- Task: keep a small motor down in its seat, in a toy car that children assemble without glue or screws here.
- Datum: the middle of the motor's can; x forward, y left.
- Motor: Ø24.4 x 12.3 mm, axis along y, resting on a seat below. Its gear can lift it with 0.9 N and push it sideways with 1.7 N when the car is suddenly reversed.
- Supports: two upright plates whose shoulders lie 7.7 mm above the motor's axis. Each has a tab 8 mm wide along y, 2 mm thick and 2 mm high. The tabs are centred at x -13.85 and 13.2, both at y -2.7.
- Side walls of the car stand at y 23.3 and -18.7.
- The motor should stay visible.
- 20,000 a year.

Rather than bridge the can with a strap, I let it rise through a window whose edges press on it. That holds it down and sideways at once and leaves its top in view, 2.5 mm above the frame.

At 7.7 mm over the axis the can is 18.9 mm across. The window is 18.8 mm long, 0.1 mm less, so it bears on the can just before the frame reaches its shoulders. Along the can it is 12.5 mm wide, with 0.2 mm of play.

Two 7.9 mm slots grip the 8 mm tabs. This friction resists the lift without screws; whether it grips hard enough on a sudden reversal must be tested.

The outline is 35 x 19 mm, which leaves at least 2.5 mm of wood round every opening. Laser-cut 2 mm plywood matches the tabs' height and lets all three openings be cut in one setting.

The part in FreeCAD (millimetres):

```python
"""Motor frame.

The origin is the middle of its underside, 0.7 mm to the right of the can's middle and 7.7 mm above it; x forward, y left.
MOTOR_X, _Y and _Z, CRADLE_Y, FRAME_Y and FRAME_Z are places in the car, from the floor under the middle of its rear axle.
"""

import math
import FreeCAD as App
import Part
from FreeCAD import Vector

PLY = 2
GRIP = 0.1  # a slot is this much shorter than its tab, and as wide as the sheet; a trial cut sets both for each batch
SLIDE = 0.2  # play along the can, between its ends and the window
MOTOR_TAB = 8
TYRE_R = 19.5
AXLE_Z = TYRE_R
DECK_Z = AXLE_Z + 2.5
DECK_TOP = DECK_Z + PLY
MODULE = 0.5
PINION_TEETH, GEAR_TEETH = 10, 50
CENTRES = MODULE * (PINION_TEETH + GEAR_TEETH) / 2
MOTOR_D, MOTOR_L = 24.4, 12.3
MOTOR_X, MOTOR_Y = 2.5, -2.3
MOTOR_Z = AXLE_Z + math.sqrt(CENTRES**2 - MOTOR_X**2)
CRADLE_Y = -5
CRADLE_H = 18
MOTOR_PAD_GAP = 0.65
CRADLE_X = (-(MOTOR_D + PLY) / 2 - MOTOR_PAD_GAP, (MOTOR_D + PLY) / 2)  # from the motor's axis to the middle of each plate
FRAME_L, FRAME_W, FRAME_Y = 35, 19, -3
FRAME_Z = DECK_TOP + CRADLE_H


def can_window(distance, grip=0):
    """Length and width of a window whose edges bear on the motor's can, that far from its axis."""
    return 2 * math.sqrt((MOTOR_D / 2) ** 2 - distance**2) - grip, MOTOR_L + SLIDE


def block(length, width, x=0, y=0):
    """A block as thick as the sheet, with the middle of its underside at x, y."""
    return Part.makeBox(length, width, PLY, Vector(x - length / 2, y - width / 2, 0))


frame = block(FRAME_L, FRAME_W)
window = block(*can_window(FRAME_Z - MOTOR_Z, GRIP), y=MOTOR_Y - FRAME_Y)
slots = [block(PLY, MOTOR_TAB - GRIP, x, CRADLE_Y - FRAME_Y) for x in CRADLE_X]
frame = frame.cut([window] + slots)

result = frame
Part.show(result)
```
